This part closes the underside of a robotic mower's hollow front bumper. Datum: the centreline, at the rear face of the bumper's wings, in the plane where upper shell and tray meet, 97 mm above the ground. x points forward.

- Upper shell's outline at that plane, as corners (x, y, radius), mirrored: (-13, 70, 4), (0, 78, 4), (0, 217, 4), (23, 217, 8), (47, 150, 250), (60, 0, 600).
- Its six screw bosses end in that plane at (37, ±24), (30.5, ±92) and (11, ±190), cored for 3.9 mm screws from below.
- A wall may push with 300 N along the joint; the upper shell leads this to its stops.
- Stay 80 mm clear of the ground, and slide over low edges.
- Rain and hose water must not collect.
- 20,000 a year, in view and in the sun.

Sun and a visible place call for ASA, moulded as a shallow pan 9 mm deep with a 2.5 mm floor and walls of 2.2 to 3.1 mm. Its floor lies 88 mm above the ground.

The rim repeats the upper shell's outline, so the joint is flush. Below it the front slopes back by up to 13 mm to the floor, and a low edge pushes the nose up rather than catching it.

Six posts, 12 mm across at the joint, meet the upper shell's bosses. The screw heads sink into them from below and bear on 2.5 mm of material. If the two middle screws took the whole 300 N, each hole would see 150/(3.9 x 2.5) = 15 MPa, which ASA bears.

Four 5 mm holes in the floor let water out. The inside corners between floor and walls are rounded by 1.25 mm. Those round the feet of the posts are sharp as drawn, and need 0.6 mm.

The inner face of the rear wall opens upward by 1 degree, so the core comes out freely. For this the wall is 0.16 mm thicker at the floor; without that, the face would lean 0.05 mm inward from floor to rim and hold the core. The rim is 2.6 mm thick.

CAD program (CadQuery, mm):

```python
"""Bumper tray. X runs forward from the mower's rear axle and Z up from the ground; the brief's datum lies at X 484, Z 97."""

from math import acos, cos, radians, tan
import cadquery as cq

SKIN = 2.5
SKIN_COVE = SKIN / 2
CLEAR = {2.9: 3.3, 3.9: 4.4, 4.8: 5.4}
BUMPER_REAR = 484  # the wings' rear face: pushed in, it stays clear of the steered tyres
BUMPER_PLAN = [(471, 70, 4), (BUMPER_REAR, 78, 4), (BUMPER_REAR, 217, 4), (507, 217, 8), (531, 150, 250), (544, 0, 600)]
BUMPER_SEAM = 97
BUMPER_FOOT = 88
BUMPER_SCREWS = [(521, 24), (514.5, 92), (495, 190)]
BUMPER_DRAINS = [(500, 62), (494, 150)]


def slope(angle):
    return tan(radians(angle))


def both(half):
    """An outline that is symmetric about y = 0."""
    return half + [(x, -y, r) for x, y, r in half[::-1] if y]


def pairs(spots):
    """Each spot on the left and on the right."""
    return [(x, side * y) for x, y in spots for side in (1, -1)]


def moved_corners(outline, inset):
    """For each corner of a clockwise outline, moved inward by inset: its tip, its radius, and the ways in, out and to its centre."""
    spots = [cq.Vector(x, y) for x, y, _ in outline]
    for k, (_, _, radius) in enumerate(outline):
        a = (spots[k] - spots[k - 1]).normalized()
        b = (spots[(k + 1) % len(spots)] - spots[k]).normalized()
        inward = cq.Vector(a.y + b.y, -a.x - b.x) * (1 / (1 + a.dot(b)))
        convex = 1 if a.cross(b).z < 0 else -1
        yield spots[k] + inward * inset, max(radius - convex * inset, 0.4), a, b, inward.normalized() * convex


def ring(outline, h, inset=0):
    """The outline as a wire of lines and arcs at height h, moved inward by inset."""
    bends = []
    for tip, radius, a, b, to_centre in moved_corners(outline, inset):
        half = acos(a.dot(b)) / 2
        crest = tip + to_centre * (radius * (1 / cos(half) - 1))
        reach = radius * tan(half)
        bends.append((tip - a * reach, crest, tip + b * reach))
    start = bends[0][0]
    wire = cq.Workplane("XY", origin=(0, 0, h)).moveTo(start.x, start.y)
    for k, (first, crest, last) in enumerate(bends):
        if k:
            wire = wire.lineTo(first.x, first.y)
        wire = wire.threePointArc((crest.x, crest.y), (last.x, last.y))
    return wire.close().val()


def stack(levels):
    """A ruled loft through (outline, height, inset)."""
    return cq.Workplane(obj=cq.Solid.makeLoft([ring(*level) for level in levels], True))


def posts(spots, top, root, d, draft):
    """Hanging round pins, d across at the top and widening downward by the draft."""
    length = top - root
    pin = cq.Solid.makeCone(d / 2, d / 2 + length * slope(draft), length, cq.Vector(0, 0, top), cq.Vector(0, 0, -1))
    return cq.Workplane("XY").pushPoints(spots).eachpoint(lambda loc: pin.moved(loc))


def holes(spots, floor, mouth, d):
    return cq.Workplane("XY", origin=(0, 0, floor)).pushPoints(spots).circle(d / 2).extrude(mouth - floor)


def bumper_plan(corner):
    """The outline, with no outer corner of a smaller radius."""
    return [(x, y, r if k == 1 else max(r, corner)) for k, (x, y, r) in enumerate(BUMPER_PLAN)]


def tray_body(inset, corner=0):
    """The pan, moved inward by inset; as its hollow it opens upward by 1 degree or more, to free the core."""
    plan = bumper_plan(corner)
    foot = [(max(x - 12, BUMPER_REAR + 13) if x > 500 else x, min(y, 207), r) for x, y, r in plan]  # its ends are long enough for their two corners
    return stack([
        (both(foot), BUMPER_FOOT + inset, 0.8 + inset * 0.765),
        (both(plan), BUMPER_SEAM - 2 + inset * 0.6, inset + 0.1),
        (both(plan), BUMPER_SEAM + inset, inset),
    ])


screws = pairs(BUMPER_SCREWS)
room = tray_body(SKIN, 7).edges("<Z").fillet(SKIN_COVE)

result = (
    tray_body(0)
    .cut(room)
    .union(posts(screws, BUMPER_SEAM, BUMPER_FOOT + 1.5, 12, 2))
    .cut(posts(screws, BUMPER_SEAM - SKIN, BUMPER_FOOT - 1, 8.2, 2))
    .cut(holes(screws, BUMPER_SEAM - SKIN, BUMPER_SEAM, CLEAR[3.9]))
    .cut(holes(pairs(BUMPER_DRAINS), BUMPER_FOOT, BUMPER_FOOT + SKIN, 5))
)
```
